Design the forearm of a small robot. Datum is the wrist axis, x back toward the elbow, y across. The wrist, 66 mm wide, tilts in its front and comes as far back as x = 64. The wrist gear's flange, 74 across, seats at y = -40 with eight M3 on a 64 circle. Opposite, at y = 40, a hollow axle with a 58.7 spigot takes six M3 on a 68 circle.

The wrist motor, 40 square and 95 long, lies across at x = 99; its plate seats at y = -40 on four M4, 14 × 54 apart. At the back the roll gear's 64 mm nose seats at x = 190, held by sixteen M3 on a 54 circle, driven from the front. The gear's flange, 84 across, starts at x = 208 and stays still with the elbow, so the forearm must turn clear of it. The elbow's face is at x = 210.5. An air outlet goes on top at x = 112. The root carries up to 82 N m, in dusty rooms. We make 500 a year.

The wrist needs support on both sides, so the front is a fork, 68 mm between faces, which leaves 1 mm each side. The cheeks are 6 mm thick at the gear and axle seats.

The sixteen roll-gear screws set the middle. Their heads reach 54 + 5.5 = 59.5 mm across, so a 62 mm opening in the crotch at x = 68 lets a long key reach them. They clamp through a 6 mm wall.

Behind the fork the body is a box with the motor across it. Both sides have sunk floors, one for the belt and one for cables, inside rims at y = ±43 that take the covers. The back rounds out to 106 mm across, to enclose the roll gear.

This hollow shape is sand cast with cores in A356 and treated to T6. Faces and bores are milled, and the cored windows also hold up the cores. The air outlet gets a flat pad on top.

The part in build123d (millimetres):

```python
"""Forearm."""

import math
from collections import namedtuple
from functools import cache
from itertools import accumulate
from build123d import *

UP, DOWN, FRONT, REAR, NEAR, FAR = (0, 0, 1), (0, 0, -1), (-1, 0, 0), (1, 0, 0), (0, -1, 0), (0, 1, 0)
CENTRE = [(0, 0)]
Holes = namedtuple("Holes", "out level spots d depth kind", defaults=("drilled",))
Pocket = namedtuple("Pocket", "out level corners depth")
Groove = namedtuple("Groove", "out level centre radius width depth start end", defaults=(0, 360))


def polar(radius, angle, centre=(0, 0)):
    return centre[0] + radius * math.cos(math.radians(angle)), centre[1] + radius * math.sin(math.radians(angle))


def arc(radius, *angles):
    return [polar(radius, angle) for angle in angles]


def bolt_circle(diameter, count, first=0, centre=(0, 0)):
    return [polar(diameter / 2, first + 360 * k / count, centre) for k in range(count)]


def moved(points, centre, angle=0):
    c, s = polar(1, angle)
    return [(centre[0] + c * u - s * v, centre[1] + s * u + c * v, *rest) for u, v, *rest in points]


def mirrored(points):
    """The points, then their images across the first axis in reverse."""
    return [*points, *((u, -v, *rest) for u, v, *rest in points[::-1] if abs(v) > 1e-6)]


def grid(u, v):
    return mirrored([(-u / 2, v / 2), (u / 2, v / 2)])


def oblong(u0, u1, v0, v1, radius):
    return [(u0, v1, radius), (u1, v1, radius), (u1, v0, radius), (u0, v0, radius)]


def inset(points, by):
    """A clockwise outline moved inward; a corner's radius, if it has one, follows."""
    result = []
    for a, p, b in zip(points[-1:] + points[:-1], points, points[1:] + points[:1]):
        before, after = (Vector(*q[:2]).sub(Vector(*r[:2])).normalized() for q, r in ((p, a), (b, p)))
        along, step = (before + after).normalized(), by(*p) if callable(by) else by
        reach = step / along.dot(after) if len(p) > 2 else step
        result.append((p[0] + reach * along.Y, p[1] - reach * along.X, *(r + step * math.copysign(1, before.cross(after).Z) for r in p[2:])))
    return result


def point(out, level, spot):
    """A spot of a face in space."""
    axis = [abs(c) for c in out].index(1)
    return (*spot[:axis], level, *spot[axis:2])


FOREARM = 300
STOCK = 2.5
SEAT_STOCK = 1.5
DRAFT = math.tan(math.radians(1.6))
LEAD_IN = 0.5
SEAM = 1
PITCH = {3: 0.5, 4: 0.7, 5: 0.8, 6: 1, 8: 1.25}
CLEAR = {3: 3.4, 4: 4.5, 5: 5.5, 8: 9}
RIM = 9
Gear = namedtuple("Gear", "d flange nose_d nose outer_pcd outer_count inner_pcd inner_count screw wave_d shaft_d bore shaft")
GEAR_4 = Gear(84, 19, 64, 18, 74, 12, 54, 16, 3, 42, 25, 19, 19)
GEAR_5 = Gear(74, 12, 54, 12, 64, 8, 44, 8, 3, 35, 11, 0, 0.5)
TUBE_HEAD = 42  # of the cable tubes in the hollow shafts


def flange_ring(gear, centre=(0, 0)):
    return bolt_circle(gear.outer_pcd, gear.outer_count, 45, centre)


def nose_ring(gear, centre=(0, 0)):
    return bolt_circle(gear.inner_pcd, gear.inner_count, 0, centre)


BELTS = {1: 85, 2: 125, 3: 165, 4: 42.6, 5: 99}  # between centres: 330-5M, 370-5M, 450-5M, 180-3M, 270-3M
J5_MOTOR = (BELTS[5], 0)
PLATE_40_SLOTS = grid(14, 54)
Bearing = namedtuple("Bearing", "bore d width")
B6809 = Bearing(45, 58, 7)
ZERO_PIN, ZERO_DEPTH, ZERO_SEAT, ZERO_SEAT_DEPTH, EARTH_SEAT = 4, 4.5, 7, 3, 16


def axle_ring(bearing, centre=(0, 0)):
    return bolt_circle(bearing.d + 10, 6, 30, centre)


def zero_spot(bearing, centre=(0, 0)):
    return bolt_circle(bearing.d + 10, 1, 0, centre)


J4_SEAM = -90
TUBE_R = 53
J4_FLANGE = -73
USER_BOSS_D = 12
FOREARM_BOSS = 183
FOREARM_HALF = 43
FORK_HALF = 34
CROTCH = 68
J5_FLOOR = 40
FOREARM_ROOT = FOREARM + J4_SEAM - SEAM / 2
J4_FACE, J4_WALL = FOREARM + J4_FLANGE - GEAR_4.flange - GEAR_4.nose, 6
FOREARM_RIM = mirrored([*arc(48.5, 180, 158, 135, 112, 90), (28, 48), (60, 46.5), (90, 46), (120, 47), (148, 48.5), (165, 49), (174, 44), (184, 26), (192, 9), (194, 0)])
ROOT_ROWS = [(152, 36, 45, 4), (162, 39, 48.5, 3.8), (172, 41.5, 51, 3.4), (182, 44, 52, 2.9), (192, 47.5, 52.6, 2.4), (202, 52, TUBE_R, 2.05), (213, TUBE_R, TUBE_R, 2)]  # x, half width, half height, fullness
FOREARM_WINDOW = oblong(79, 165, -22, 28, 7)
FOREARM_BRACKET, J5_TIE, FOREARM_EARTH = (150, -28), (48, -27), mirrored([(171.5, 9)])
J4_ZERO = (FOREARM + J4_SEAM - 8, 0)  # on a spot face, as the root slopes here
ACCESS_D, ACCESS_SCREWS = 62, grid(26, 72)
AIR_AT, AIR_PAD, AIR_SCREWS = (112, 0), 45.5, grid(36, 18)
BUTTON_AT = (57, 0)
BUTTON_SCREWS = [(0, -20), (-7, 20)]
FOREARM_LUG = Holes(NEAR, -41, arc(54, 224), 3, 8.5, "tapped")
FOREARM_CUTS = {
    "lug": FOREARM_LUG,
    "gear seat": Holes(NEAR, -J5_FLOOR - SEAT_STOCK, CENTRE, GEAR_5.d, SEAT_STOCK, "seat"),
    "gear way": Holes(NEAR, -J5_FLOOR, CENTRE, GEAR_5.nose_d + 2, 7, "milled"),
    "flange screws": Holes(NEAR, -J5_FLOOR, flange_ring(GEAR_5), 3, 7.5, "tapped"),
    "motor face": Pocket(NEAR, -J5_FLOOR - SEAT_STOCK, moved(oblong(-24, 24, -35, 35, 7), J5_MOTOR), SEAT_STOCK),
    "motor window": Pocket(NEAR, -J5_FLOOR, moved(oblong(-22.5, 22.5, -21, 21, 6.5), J5_MOTOR), 7),
    "motor screws": Holes(NEAR, -J5_FLOOR, moved(PLATE_40_SLOTS, J5_MOTOR), 4, 8, "tapped"),
    "board seats": Holes(NEAR, -J5_FLOOR - SEAT_STOCK, moved(BUTTON_SCREWS, BUTTON_AT), 9, SEAT_STOCK, "milled"),
    "board screws": Holes(NEAR, -J5_FLOOR, moved(BUTTON_SCREWS, BUTTON_AT), 3, 7.5, "tapped"),
    **{f"{half} fork faces": Pocket(out, 50 * out[2], oblong(-62, 62, -FORK_HALF, FORK_HALF, 10), 51) for half, out in (("upper", UP), ("lower", DOWN))},
    "near window": Pocket(NEAR, -J5_FLOOR - SEAT_STOCK, oblong(132, 165, -28, 28, 7), 9),
    "near cover screws": Holes(NEAR, -FOREARM_HALF, mirrored([(-24, 36), (62, 41), (164, 43.5), (188, 0)]), 3, 7, "tapped"),
    "axle face": Holes(FAR, J5_FLOOR + SEAT_STOCK, CENTRE, B6809.d + 19, SEAT_STOCK, "milled"),
    "axle bore": Holes(FAR, J5_FLOOR, CENTRE, B6809.d + 1, 7, "seat"),
    "axle screws": Holes(FAR, J5_FLOOR, axle_ring(B6809), 3, 7.5, "tapped"),
    "bracket screws": Holes(FAR, J5_FLOOR + SEAT_STOCK, [FOREARM_BRACKET, J5_TIE], 3, 9, "tapped"),
    "earth seats": Holes(FAR, J5_FLOOR + SEAT_STOCK, FOREARM_EARTH, EARTH_SEAT, SEAT_STOCK, "milled"),
    "earth screw": Holes(FAR, J5_FLOOR, FOREARM_EARTH, 4, 7.5, "tapped"),
    "zero hole": Holes(FAR, J5_FLOOR, zero_spot(B6809), ZERO_PIN, 7, "reamed"),
    "J4 zero seat": Holes(FAR, TUBE_R + 1, [J4_ZERO], ZERO_SEAT, ZERO_SEAT_DEPTH + 1, "milled"),
    "J4 zero hole": Holes(FAR, TUBE_R - ZERO_SEAT_DEPTH, [J4_ZERO], ZERO_PIN, ZERO_DEPTH - 1, "reamed"),
    "flange room": Holes(REAR, FOREARM_ROOT, CENTRE, GEAR_4.d + 2, 5.5, "milled"),
    "J4 seat": Holes(REAR, FOREARM_ROOT - 5.5, CENTRE, GEAR_4.nose_d, FOREARM_ROOT - 5.5 - J4_FACE, "seat"),
    "J4 screws": Holes(REAR, J4_FACE, nose_ring(GEAR_4), CLEAR[3], 8),
    "tube collar": Holes(REAR, J4_FACE, CENTRE, TUBE_HEAD + 4, 2, "milled"),
    "tube seat": Holes(REAR, J4_FACE - 2, CENTRE, TUBE_HEAD, 8, "seat"),
    "J4 screw seats": Holes(FRONT, J4_FACE - J4_WALL - 4, CENTRE, GEAR_4.inner_pcd + 8, 4, "milled"),
    "access screws": Holes(FRONT, CROTCH, ACCESS_SCREWS, 3, 7.5, "tapped"),
    "air pad": Pocket(UP, AIR_PAD + 4, moved(oblong(-25, 25, -16, 16, 6.5), AIR_AT), 4),
    "air way": Holes(UP, AIR_PAD, [AIR_AT], 22, 9, "milled"),
    "air screws": Holes(UP, AIR_PAD, moved(AIR_SCREWS, AIR_AT), 3, 9, "tapped"),
    "user thread": Holes(UP, TUBE_R + 1, [(FOREARM_BOSS, 0)], 4, 7, "tapped"),
}
FOREARM_SCREWS = FOREARM_CUTS["near cover screws"].spots
FOREARM_CUTS["far cover screws"] = Holes(FAR, FOREARM_HALF, FOREARM_SCREWS, 3, 7, "tapped")
WRIST_R = 47.5


def frame(out, level, spot=(0, 0), turn=0):
    """The place of a part that stands on a face: its z along out, its x turned from the face's first axis toward the second."""
    return Plane(point(out, level, spot), x_dir=point(out, 0, polar(1, turn)), z_dir=out).location


def contour(corners, out=UP, level=0):
    """A polygon whose corners (u, v, radius) are rounded."""
    spots, bends = [Vector(point(out, level, c)) for c in corners], []
    for a, p, b, corner in zip(spots[-1:] + spots[:-1], spots, spots[1:] + spots[:1], corners):
        back, on = (a - p).normalized(), (b - p).normalized()
        half, radius = math.acos(back.dot(on)) / 2, corner[2]
        bends.append((p + back * (radius / math.tan(half)), p + (back + on).normalized() * (radius / math.sin(half) - radius), p + on * (radius / math.tan(half))))
    edges = []
    for bend, following in zip(bends, bends[1:] + bends[:1]):
        edges += [Edge.make_three_point_arc(*bend)] if bend[0] != bend[2] else []
        edges.append(Edge.make_line(bend[2], following[0]))
    return Wire(edges)


def curve(points, out, level, like=None):
    """A closed, smooth curve; curves that are spaced like one outline loft cleanly."""
    like = like or points
    spacing = [0, *accumulate(math.dist(a, b) ** 0.75 for a, b in zip(like, like[1:] + like[:1]))]
    whole = Edge.make_spline([Vector(point(out, level, p)) for p in points], periodic=True, parameters=spacing).geom_adaptor()
    breaks, edges = [round(k * len(points) / 4) for k in range(5)], []
    for a, b in zip(breaks, breaks[1:]):
        run = spacing[a:b + 1]
        edges.append(Edge.make_spline([Vector(whole.Value(s)) for s in run], [Vector(whole.DN(s, 1)) for s in (run[0], run[-1])], parameters=run, scale=False))
    return Wire(edges)


def skin(*bands):
    """One solid from lofts that follow each other, with a crease between them."""
    sides = [face for band in bands for face in Shell.make_loft(band, ruled=len(band) == 2).faces()]
    return Solid(Shell([Face(bands[0][0]), *sides, Face(bands[-1][-1])]))


def both_sides(section, *bands):
    """A link that is alike on both sides of its parting: section(y) is its outline, and each band a run of y from the middle out."""
    halves = [[-y for y in band[::-1]] for band in bands[::-1]] + list(bands)
    return skin(*[[curve(section(abs(y)), FAR, y, section(bands[-1][-1])) for y in band] for band in halves])


def drafted(corners, *levels):
    """A prism across the parting that has its outline at the outermost level and grows toward the middle."""
    edge = max(map(abs, levels))
    wires = [contour(inset(corners, (abs(y) - edge) * DRAFT), FAR, y) for y in levels]
    return skin(*zip(wires, wires[1:]))


def stub(out, level, spot, d, length, draft=DRAFT):
    """A boss, core print or cored hole that narrows as it rises."""
    plane = Plane(frame(out, level, spot))
    return Solid.make_cone(d / 2, d / 2 - length * draft, length, plane) if draft else Solid.make_cylinder(d / 2, length, plane)


def prism(corners, out, level, length):
    return Solid.extrude(Face(contour(corners, out, level)), Vector(out) * length)


def oval(half, above, below, fullness, centre=0):
    """A section (y, z), clockwise from its lowest point; fullness (above, below) is 2 for an ellipse."""
    result = []
    for k in range(24):
        c, s = polar(1, -90 - 15 * k)
        height, n = (above, fullness[0]) if s > 0 else (below, fullness[1])
        reach = (abs(c / half) ** n + abs(s / height) ** n) ** (-1 / n)
        result.append((reach * c, centre + reach * s))
    return result


def cutters(cut):
    """The solids that a machined feature takes away."""
    if isinstance(cut, Pocket):
        return [prism(cut.corners, cut.out, cut.level, -cut.depth)]
    if isinstance(cut, Groove):
        inner, outer = cut.radius - cut.width / 2, cut.radius + cut.width / 2
        place = frame(cut.out, cut.level, cut.centre, cut.end if cut.out in (FAR, DOWN, FRONT) else cut.start)
        section = Face(Wire.make_polygon([(inner, 0, 0), (outer, 0, 0), (outer, 0, -cut.depth), (inner, 0, -cut.depth)]))
        ends = [polar(cut.radius, angle, cut.centre) for angle in (cut.start, cut.end) if cut.end - cut.start < 360]
        return [place * Solid.revolve(section, cut.end - cut.start, Axis.Z), *cutters(Holes(cut.out, cut.level, ends, cut.width + 0.02, cut.depth))]
    r, bottom = cut.d / 2, -cut.depth - 0.8 * (cut.kind == "reamed")
    profile = [(r + LEAD_IN, 0), (r, -LEAD_IN), (r, bottom)] if cut.kind == "seat" else [(r, 0), (r, bottom)]
    if cut.kind == "tapped":
        profile += [(r - PITCH[cut.d] / 2, bottom), (r - PITCH[cut.d] / 2, bottom - 2 * PITCH[cut.d])]
    profile = [(0, 0), *profile, (0, profile[-1][1])]
    hole = Solid.revolve(Face(Wire.make_polygon([(x, 0, z) for x, z in profile])), 360, Axis.Z)
    return [frame(cut.out, cut.level, spot) * hole for spot in cut.spots]


def machine(cuts):
    """Takes a piece's holes, pockets and grooves out of the part that is being built."""
    add([tool for cut in cuts.values() for tool in cutters(cut)], mode=Mode.SUBTRACT)


def face_off(*faces):
    """Takes away the stock beyond each (way, level)."""
    add([prism(oblong(-500, 500, -500, 500, 0), out, level, 50) for out, level in faces], mode=Mode.SUBTRACT)


Blank = namedtuple("Blank", "body pockets cores prints")


def trays(rim, floor, top):
    """The sunk floors inside the cover rims."""
    inner = inset(rim, RIM + (top + 1 - floor) * 2 * DRAFT)
    return [skin([curve(inner, FAR, side * floor, rim), curve(inset(rim, RIM), FAR, side * (top + 1), rim)]) for side in (-1, 1)]


def lug(hole, inner, angle):
    """A three-cornered lug on the edge of a near cheek."""
    return drafted(moved([(-10, 17, 1), (6.5, 0, 4.5), (-10, -17, 1)], *hole.spots, angle), hole.level, 1 - inner)


def cast(blank):
    add(blank.body)
    add([*blank.pockets, *blank.cores], mode=Mode.SUBTRACT)


COVER_RECESS = mirrored([(-70, 70, 7), (160, 70, 7), (176.5, 43, 7), (196.5, 3, 7)])


@cache
def forearm_blank():
    edge = FOREARM_HALF + SEAT_STOCK
    with BuildPart() as body:
        add(both_sides(lambda y: inset(FOREARM_RIM, (y - FOREARM_HALF) * DRAFT), (0, edge)))
        add(skin([curve(oval(half, high, high, (n, n)), REAR, x, oval(1, 1, 1, (2, 2))) for x, half, high, n in ROOT_ROWS]))
        add(drafted(oblong(-70, FOREARM_ROOT + SEAT_STOCK, -70, 70, 1), -TUBE_R - 1, 0, TUBE_R + 1), mode=Mode.INTERSECT)
        add(stub(DOWN, FOREARM_CUTS["user thread"].level, (FOREARM_BOSS, 0), USER_BOSS_D, 6, -0.1))
        add(lug(FOREARM_LUG, FORK_HALF, 224))
    ways = [drafted(FOREARM_WINDOW, FORK_HALF - 2, edge + 15), stub(REAR, J4_FACE + SEAT_STOCK, (0, 0), GEAR_4.nose_d - 2 * STOCK, 45, 0)]
    with BuildPart() as room:
        add(drafted(mirrored([(CROTCH + 6, 40, 4), (163, 40, 20), (J4_FACE - J4_WALL - STOCK, 35, 4)]), -FORK_HALF, 0, FORK_HALF))
        add([ways[0], stub(REAR, CROTCH - 8, (0, 0), ACCESS_D, 20, 0)])
    fork = prism(oblong(-70, CROTCH, -70, 70, 8), FAR, -FORK_HALF, 2 * FORK_HALF)
    prints = [fork, stub(NEAR, 2 - FORK_HALF, (0, 0), GEAR_5.nose_d - 3, 22), stub(FAR, FORK_HALF - 2, (0, 0), B6809.d - 4, 22)]
    fork -= [stub(out, -out[1] * (FORK_HALF + 1), (0, 0), 2 * WRIST_R + 1, 1 + SEAT_STOCK) for out in (NEAR, FAR)]  # stock on the faces beside the wrist
    return Blank(body.part, trays(FOREARM_RIM, J5_FLOOR + SEAT_STOCK, edge + 2), [room.part + [fork, *prints[1:]], ways[1]], [*ways, *prints])


with BuildPart() as part:
    cast(forearm_blank())
    face_off((REAR, FOREARM_ROOT))
    add([prism(COVER_RECESS, out, out[1] * FOREARM_HALF, 12) for out in (NEAR, FAR)], mode=Mode.SUBTRACT)
    machine(FOREARM_CUTS)

result = part.part
```
